Patients stand in their own shoes on our exoskeleton's aluminium foot plates. Design the base layer between plate and shoe; a thin cushion will be glued on top. Shoe soles measure up to 300 by 95 mm, and the wearer weighs 90 kg.

Datum: the plate's centre line, X outward, Y rearward.
- The toe strap rises on either side from Y −198 to −160, with inner faces at X −58 and 48.
- A 3 mm fabric heel cup is to be fixed round the layer's rear edge. The strap behind it has its front face at Y 79.
- A fixed ankle gaiter stands at X 57.5 from Y −73 to 47; cup and ankle strap need 5 mm on this side.
- Screws with 12 mm washers stand proud at (±57, −256).

Make 40 a year, usable on either foot.

I start from the straps. At the toe the layer fills the 106 mm between the strap's two sides, so the strap rises straight along its edges. Its rear edge is at Y 76, which leaves exactly the 3 mm of the heel cup before the strap. Its length is 340 mm, enough for a 300 mm shoe.

Beside the ankle the outer edge draws in to X 42. With cup and strap added, about 10 mm stays free to the gaiter. Toe radii of 40 and 46 mm pass clear of the two washers.

It is cut from 10 mm foam sheet. That edge gives the heel cup a band to be glued to, and foam evens out the load: 900 N through the largest shoe's sole, roughly 21,000 mm², is 0.04 MPa. On the heel alone, some 5,000 mm², it is 0.18 MPa, so the sheet must be firm closed-cell EVA, as used for shoe soles; soft padding would flatten. Turned over, the same piece fits the other foot.

The part in build123d (millimetres):

```python
"""Shoe sole."""

from build123d import *

SHOE_T = 10
SHOE = [(-58, -264, 40), (48, -264, 46), (48, -130, 100), (42, -60, 100), (42, 76, 42), (-50, 76, 42), (-50, -60, 100), (-58, -130, 100)]
ADD = Mode.ADD


def outline(points):
    """A closed outline through (x, y) or (x, y, corner radius)."""
    with BuildSketch() as sketch:
        Polygon(*[p[:2] for p in points], align=None)
        for x, y, r in (p for p in points if len(p) > 2 and p[2]):
            fillet(sketch.vertices().sort_by_distance((x, y, 0))[0], r)
    return sketch.sketch


def pad(sketch, low, high, mode=ADD, plane=Plane.XY):
    extrude(plane.offset(low) * sketch, amount=high - low, dir=plane.z_dir, mode=mode)


sketch = outline(SHOE)
thickness = SHOE_T

with BuildPart() as part:
    pad(sketch, -thickness / 2, thickness / 2)

result = part.part
```
